A dock's dust duct is moulded as an open trough, and this part closes its side for good. Datum: the dock's centre on the floor; x across, y back, z up, in mm.

The trough's rim lies in the plane x 18. Its walls are 2 thick, of ABS. The duct runs back from y −35.5 at z 14.3 to 32, turns upward between y 74 and 96, and at z 208 to 232 turns forward to y 63.7. The outer bends have radii of 28 and 26, the inner ones 8 and 4.

The joint must hold 21 kPa of vacuum, and lint must find nothing to catch on. The long upright stretch tends to bow before it is joined. Nothing may stand beyond x 21.5, where a post of the dock's base begins beside the duct's lower run. 300,000 a year.

The seam is over half a metre long and must be airtight, so I weld it. That asks for the trough's own material, ABS, and for a ridge at which the ultrasonic weld starts: flat on flat, the rim would melt in patches and leak. So the plate has a 90° ridge, 0.4 mm high, along the middle of both walls' rims, 1 mm in from its edge; the duct's two open ends stay free of it. The plate is drawn where the weld leaves it, on the rim at x 18; until the ridge melts, it stands 0.4 mm farther out.

The cover is a plate with the duct's outline, 2 mm thick like the walls, and ends at x 20. Across the 18 mm inside the upright duct, 21 kPa bends it with only about 1 MPa, so it needs no stiffening ribs.

What it does need is guidance. Two ribs, 1.3 mm wide and 1.6 mm high, run from z 60 to 190 just inside the upright walls, with 0.15 mm of play. They hold the bowed walls in line while the weld is made. Square tips would land on the rim of a wall that is more than 0.15 mm out of line, so their edges toward the walls have a 45° chamfer of 0.6 mm, which gathers in a wall up to 0.75 mm out. While the plate still stands on its ridge, they reach 1.2 mm into the trough, half of it with straight sides. They lie along the flow and close against the walls, so only their small lower ends face the lint. Left square, these ends would be steps 1.6 mm high, on which lint catches; so they slope up from the plate over 8 mm, and the ribs have their full height from z 68. Apart from them the inside is smooth.

CAD program (CadQuery, mm):

```python
"""Duct cover."""

import math
import cadquery as cq

TUNNEL = (-20, 20, 14.3, 32)
DOCK_DRAFT = 0.55  # degrees by which the wall of the bag's tub leans, at which the duct ends
BAY_APEX = -36.5
TUB_Y = 62
TUB_TOP = 263.8
RISER_X = 20
RISER_Y = (74, 96)
RISER_Z = (208, 232)
RIDGE = 0.4  # the height of the 90 degree ridge at which the ultrasonic weld starts; it is drawn before it melts


def tub_wall_y(z):
    return TUB_Y - (TUB_TOP - z) * math.tan(math.radians(DOCK_DRAFT))


def riser_plan(x, inset=0, overrun=0):
    """The dust duct from the side: back under the tub, up, and forward into the bag."""
    (y0, y1), (z0, z1), (_, _, low, high), i = RISER_Y, RISER_Z, TUNNEL, inset
    mouth, end = BAY_APEX + 1 - overrun, tub_wall_y(sum(RISER_Z) / 2) + 2.1 - overrun
    return (
        cq.Workplane("YZ", origin=(x, 0, 0))
        .moveTo(mouth, low + i)
        .lineTo(y1 - 28, low + i)
        .tangentArcPoint((y1 - i, low + 28), relative=False)
        .lineTo(y1 - i, z1 - 26)
        .tangentArcPoint((y1 - 26, z1 - i), relative=False)
        .lineTo(end, z1 - i)
        .lineTo(end, z0 + i)
        .lineTo(y0 - 4, z0 + i)
        .tangentArcPoint((y0 + i, z0 - 4), relative=False)
        .lineTo(y0 + i, high + 8)
        .tangentArcPoint((y0 - 8, high - i), relative=False)
        .lineTo(mouth, high - i)
        .close()
    )


def guide_rib(wall, way):
    """A rib just inside a wall; way (1 or -1) points from the wall into the duct. Its chamfer gathers in a bowed wall, and lint slides over its sloping lower end."""
    root, tip, y = RISER_X - 2, RISER_X - 3.6, wall + way * 0.15
    section = [(root, y), (tip + 0.6, y), (tip, y + way * 0.6), (tip, y + way * 1.3), (root, y + way * 1.3)]
    side = [(root, 60), (tip, 68), (tip, 190), (root, 190)]
    profile = cq.Workplane("XZ", origin=(0, wall, 0)).polyline(side).close().extrude(2, both=True)
    return cq.Workplane("XY", origin=(0, 0, 60)).polyline(section).close().extrude(130).intersect(profile)


cover = riser_plan(RISER_X - 2).extrude(2)

# The weld's ridges follow the middle of both walls' rims, and end with the plate at the duct's open ends
ridges = riser_plan(RISER_X - 2 - RIDGE, 1 - RIDGE - 0.05).extrude(RIDGE + 1).faces("<X").edges().chamfer(RIDGE)
between = riser_plan(RISER_X - 3, 1 + 0.05, overrun=2).extrude(1).faces(">X").edges().chamfer(RIDGE)
cover = cover.union(ridges.cut(between))

cover = cover.union(guide_rib(RISER_Y[0] + 2, 1)).union(guide_rib(RISER_Y[1] - 2, -1))

result = cover
```
